A 10 mm drive shaft turns in two 6000 ball bearings (10 × 26 × 8). Between their outer rings sits a sleeve, exactly 10 mm long with a 22 mm bore. Please design the matching piece between the inner rings.

It goes round the shaft and turns with it, at up to 150 rpm. During assembly the pulley hubs are pushed against the inner rings from both sides, and that push must pass from ring to ring without loading the balls. The inner rings are 15.1 mm in outside diameter; nothing may touch the seals beyond that. The place is dry and covered. Each machine has five such shafts, and we build 200 machines a year.

The length does the work here. At 10 mm it equals the sleeve between the outer rings, so the bearings stay free when the hubs are pushed up. Both faces must therefore be square and the length held closely; the spacer is turned, drilled, parted and then faced.

The outside is 14 mm, just under the 15.1 mm of the inner rings, so it bears on the rings and stays off the seals. It also runs 4 mm clear of the fixed sleeve all round.

The bore is 10.2 mm. It slides over the shaft without a fit of its own, since the rings centre the shaft and the spacer only passes a push.

I choose free-cutting steel. It turns cleanly and expands like the shaft and rings.

The part in build123d (millimetres):

```python
"""Shaft spacer."""

from functools import cache
from build123d import *

UP = Vector(0, 0, 1)
DOWN = -UP
SHAFT_D = 10
BEARING_W = 8
BEARING_Z = (-26, -8)
BLOCK_Z = (-28, 0)
LAND_D = 14


def span(ends):
    return ends[1] - ends[0]


def frame(origin, up=UP, along=None):
    return Location(Plane(origin, x_dir=along, z_dir=up))


def rod(d, starts, way, length, mode=Mode.ADD):
    with Locations(*[frame(p, way) for p in starts]):
        Cylinder(d / 2, length, align=(Align.CENTER, Align.CENTER, Align.MIN), mode=mode)


def disc(d, z, at=(0, 0), mode=Mode.ADD):
    rod(d, [(*at, z[0])], UP, span(z), mode)


def bore(d, starts, way, depth):
    rod(d, starts, way, depth, Mode.SUBTRACT)


@cache
def make_shaft_spacer():
    with BuildPart() as spacer:
        disc(LAND_D, (BEARING_Z[0] + BEARING_W, BEARING_Z[1]))
        bore(SHAFT_D + 0.2, [(0, 0, 0)], DOWN, span(BLOCK_Z))
    return spacer.part


result = make_shaft_spacer()
```
